A lid is needed for the top of a hand grip's handle, where an opening lets the worker draw a spring's hook onto its rivet. The top face slopes 24° down toward the palm. Seen along the handle, its recess is 29.8 × 14.3 mm with 5.65 mm corners, 0.9 mm deep. Inside it the opening is 26.1 × 11.6 mm and starts 1.85 mm from the recess's high end. Under the face there is a ledge 3.2 mm down at the high end, in a slot 7.6 mm wide, and another 7.5 mm down at the low end. The spring's hook moves close below, so at the high end nothing may reach deeper than 5 mm. The lid carries no load but knocks, is fitted once by hand, and 200,000 are made a year.

Two ledges at different depths suggest a lid that tips in: a longer springy hook at the low end first, then a short stiff toe at the high end. It needs no screw and is one ABS moulding. It is moulded on edge, so toe and hook lie in the parting plane and need no slide.

The plate is 29.5 × 14 mm seen along the handle, which leaves 0.15 mm all round. It is 1.5 mm thick and stands 0.6 mm proud of the face. Both legs are 1.3 mm thick and 6 mm wide, with a catch of 0.8 mm on the hook and 0.4 mm on the toe. The toe ends 4.5 mm under the face, clear of the spring's hook. The other leg is free over about 7.4 mm. The lid is fitted hook first. The legs run along the handle, 24° off square to the face, so with the toe in first the hook's catch would swing 31.5 mm from the toe's ledge, and the opening's far rim is only 27.6 mm from it. Bending the 3.9 mm between them would strain the leg 1.5 × 1.3 × 3.9 / 7.4² = 14%, which breaks ABS. With the hook in first the hook need not bend, but a 0.8 mm catch on the toe would overlap its ledge by 0.65 mm. The lid's play gives about 0.15 mm of that, and the other 0.5 mm would strain a toe only 2.7 mm long by 13%. So the toe's catch is only 0.4 mm. The toe then bends about 0.1 mm: 1.5 × 1.3 × 0.1 / 2.7² = 2.7% strain, which ABS bears for a single fitting. But so small a catch reaches only 0.25 mm under its ledge, and 0.1 mm when the lid has slid toward the low end, so a knock could free it. The lid's high end is therefore also glued to the recess floor, with a glue that holds on both ABS and the handle's PA6. The catches keep the lid in place while it sets. Sloped leads under both catches guide them past the edges.

CAD program (FreeCAD, mm):

```python
"""Head cover. A toe at the high end and a springy hook at the low end catch under ledges in the handle's head.

Drawn in its place on the handle: the origin is the hand grip's pivot, x runs toward the palm and y up along the handle.
"""

import FreeCAD as App
import Part
from FreeCAD import Vector
from math import cos, radians, tan

DRAFT = 0.6
HEAD_X, HEAD_Y, HEAD_SLANT = 8, 58, 24  # middle of the head's top face
COVER, COVER_W, COVER_R, COVER_T, COVER_SUNK = (-6, 23.5), 14, 5.5, 1.5, 0.9
OPENING = (-4.3, 21.8)
TOE_LEDGE = 3.2
HOOK_LEDGE = 7.5


def under_top(x, depth):
    """The point at x that lies so deep under the head's top face."""
    return x, HEAD_Y - (x - HEAD_X) * tan(radians(HEAD_SLANT)) - depth / cos(radians(HEAD_SLANT))


# The plate is thickest along its middle and thins toward both sides
top, bottom = COVER_T - COVER_SUNK, -COVER_SUNK
inset = 8 * tan(radians(DRAFT))
section = [(bottom, 0), (bottom + inset, 8), (top - inset, 8), (top, 0), (top - inset, -8), (bottom + inset, -8)]
points = [Vector(-25, y, z) for y, z in section]
plate = Part.Face(Part.makePolygon(points + points[:1])).extrude(Vector(50, 0, 0))
plate.Placement = App.Placement(Vector(HEAD_X, HEAD_Y, 0), App.Rotation(Vector(0, 0, 1), -HEAD_SLANT))

block = Part.makeBox(COVER[1] - COVER[0], 25, COVER_W, Vector(COVER[0], 45, -COVER_W / 2))
corners = [e for e in block.Edges if abs(e.Vertexes[0].Y - e.Vertexes[1].Y) > 1]
part = block.makeFillet(COVER_R, corners).common(plate)

# The lid goes in hook first. The toe is too short to bend far, so its catch is small and that end is also glued
for x, side, ledge, lead, catch in ((OPENING[0] + 0.15, -1, TOE_LEDGE + 0.2, 1.1, 0.4), (OPENING[1] - 0.25, 1, HOOK_LEDGE + 0.2, 1.9, 0.8)):
    leg = [(0, 0.5), (0, ledge), (catch, ledge), (catch, ledge + 0.3), (-0.2, ledge + lead), (-1.3, ledge + lead), (-1.3, 0.5)]
    points = [Vector(*under_top(x + side * u, depth), -3) for u, depth in leg]
    part = part.fuse(Part.Face(Part.makePolygon(points + points[:1])).extrude(Vector(0, 0, 6)))

result = part.removeSplitter()
Part.show(result)
```
